Some owners have 10 mm landing gear struts, but our leg clamp is made for 12 mm. We want a part in every box, so 1,000 a year, that lets the clamp hold the thinner strut just as firmly.

- The clamp's bore is 12 mm H8 and 14.2 mm deep, with a flat bottom.
- The clamp is split along one side by a 4 mm gap and is drawn together by a screw; the grip has to reach the strut.
- The strut is a plain 10 mm rod, pushed in from the open end.
- A landing bends the strut in the clamp with up to 14.4 N m.
- Owners fit and remove it by hand, outdoors.

Only 1 mm is left between strut and clamp, so the part is a thin sleeve. What matters is that it passes on the squeeze: a closed ring would resist the clamp, so a 1.5 mm slit runs the full length of one side. The ring then closes on the strut with little force.

The outside is 11.98 mm, which slides into the 12 mm bore by hand. The bore is 10 mm H8 and the wall 0.99 mm. At 14.2 mm it is as long as the clamp is deep, so the strut is held over the whole depth when it is bent.

Outside and bore are turned in one chucking from 6061, then the slit is milled. The metal is only squeezed between two solid parts, so a stronger alloy would gain nothing. Chamfers of 0.3 mm lead the sleeve into the clamp and the strut into the sleeve.

The part in OpenSCAD (millimetres):

```openscad
// Strut adapter.

$fn = 96;

strut_d = 12;  // H8 bore for a 12 mm strut
strut_depth = 14.2;
adapter_d = strut_d - 0.02;
adapter_bore = 10;  // H8 bore for a 10 mm strut
adapter_slit = 1.5;
lead_in = 0.3;
eps = 0.01;

module sleeve() {
    rotate_extrude()
        polygon([
            [adapter_bore / 2, 0],
            [adapter_d / 2 - lead_in, 0],
            [adapter_d / 2, lead_in],
            [adapter_d / 2, strut_depth],
            [adapter_bore / 2 + lead_in, strut_depth],
            [adapter_bore / 2, strut_depth - lead_in]
        ]);
}

module adapter() {
    difference() {
        sleeve();
        translate([-adapter_slit / 2, 0, -eps])
            cube([adapter_slit, adapter_d, strut_depth + 2 * eps]);
    }
}

adapter();
```
